- On a 3D printer's moving head, this part holds two things: the end of a cable chain and the board where its cables branch.
- Datum: the head plate's front face (y = 0, rearward positive), its middle (x = 0) and the height of its two M4 threads (z = 0), which sit at x ±25. The plate ends at z 10.
- Chain: 32 mm wide, its middle at y 50. Its floor rests at z 81, with M4 screws at x −2 and 20, driven from above. Its lower run lies behind y 34, up to z 7.
- Board: 72 × 40 mm and 1.6 mm thick, with M3 holes on 62 × 30 mm, plugs facing forward.
- A filament tube, 6 mm thick, rises at x 0, y −16; the board must stay behind it.
- Load: 20 N down and 20 N along x, reversing constantly.
- 200 a year.

The chain wants a level shelf and the board an upright wall, so one L of folded 3 mm S235 serves both. The wall screws to the head plate's front and rises before the chain's lower run. The shelf turns back over it to y 66, the chain's far edge.

Depth is tight in front. The wall takes 3 mm. With standoffs that bring the board's back to 8 mm from the head plate's face, its front lies at 9.6 mm, and the tube's surface at 13 mm. Four 4.2 mm holes take those standoffs, centred 31 mm above the lower screws so that the board clears their heads.

At 76 mm the bracket is slightly wider than the board. The chain's 20 N at 50 mm gives 1000 N mm. Across the foot's two holes 100 mm³ remain, so the stress is 10 MPa.

Two 5.4 mm holes in the shelf are for pressed-in M4 nuts, as the chain's screws come from above. The bracket is tumbled and powder coated.

CAD program (CadQuery, mm):

```python
"""Head bracket. x = 0 is the head plate's middle; the brief's y = 0 lies at y = -50 here, and its z = 0 at z = 1276."""

import cadquery as cq

CELL = 32
BASE_Z = 65
LOWER_POST = 1000
MID_Z = BASE_Z + LOWER_POST
CLEAR = {3: 3.4, 4: 4.5, 5: 5.5, 6: 6.6, 8: 9}
CLINCH_HOLE = {3: 4.2, 4: 5.4}
BLOCK_H = 28
SILL_SLOT_Z = MID_Z + 1.5 * CELL
BRACKET_T = 3
Y_BEAM_Z = SILL_SLOT_Z - CELL / 2
Y_BEAM_TOP = Y_BEAM_Z + 2 * CELL
PLATE_Z, PLATE_T = Y_BEAM_TOP + BLOCK_H, 8
DECK_Z = PLATE_Z + PLATE_T
X_BEAM_TOP = DECK_Z + 2 * CELL
BACK_Y = -CELL / 2 - BLOCK_H
HEAD_T = 6
FEEDER_Y = BACK_Y - HEAD_T
HEAD_BRACKET_Z, HEAD_BRACKET_W = 1276, 76
HEAD_BOARD_HOLES = (62, 30)
HEAD_BOARD_Z = 1307
CHAINS = {"Y": (36, 56, 45, 75, 35, 13), "X": (22, 32, 35, 48, 42, 18)}
CHAIN_HOLES = (28, 50)
X_CHAIN_END = -30
X_CHAIN_SHELF = X_BEAM_TOP + 2 * CHAINS["X"][3]


def front(y):
    """The plane at that y, seen from the front: x to the right, z up."""
    return cq.Workplane("XZ", origin=(0, y, 0))


HEAD_BRACKET_SCREWS = [(x, HEAD_BRACKET_Z) for x in (-25, 25)]


def x_chain_screws():
    return [(X_CHAIN_END + d, 0) for d in CHAIN_HOLES]


t, shelf = BRACKET_T, X_CHAIN_SHELF
face_y, bottom = FEEDER_Y - t, HEAD_BRACKET_Z - 8

# The bent sheet; the inside radius is t.
bracket = (
    cq.Workplane("YZ", origin=(-HEAD_BRACKET_W / 2, 0, 0))
    .polyline([
        (CELL / 2, shelf),
        (face_y, shelf),
        (face_y, bottom),
        (FEEDER_Y, bottom),
        (FEEDER_Y, shelf - t),
        (CELL / 2, shelf - t),
    ])
    .close()
    .extrude(HEAD_BRACKET_W)
    .edges(cq.selectors.NearestToPointSelector((0, face_y, shelf)))
    .fillet(2 * t)
    .edges(cq.selectors.NearestToPointSelector((0, FEEDER_Y, shelf - t)))
    .fillet(t)
    .edges("(|Z and >Y) or (|Y and <Z)")
    .fillet(3)
)

screw_holes = front(face_y).pushPoints(HEAD_BRACKET_SCREWS).circle(CLEAR[4] / 2).extrude(-t)
board_holes = (
    front(face_y)
    .center(0, HEAD_BOARD_Z)
    .rarray(*HEAD_BOARD_HOLES, 2, 2)
    .circle(CLINCH_HOLE[3] / 2)
    .extrude(-t)
)
chain_holes = (
    cq.Workplane("XY", origin=(0, 0, shelf))
    .pushPoints(x_chain_screws())
    .circle(CLINCH_HOLE[4] / 2)
    .extrude(-t)
)

result = bracket.cut(screw_holes).cut(board_holes).cut(chain_holes)
```
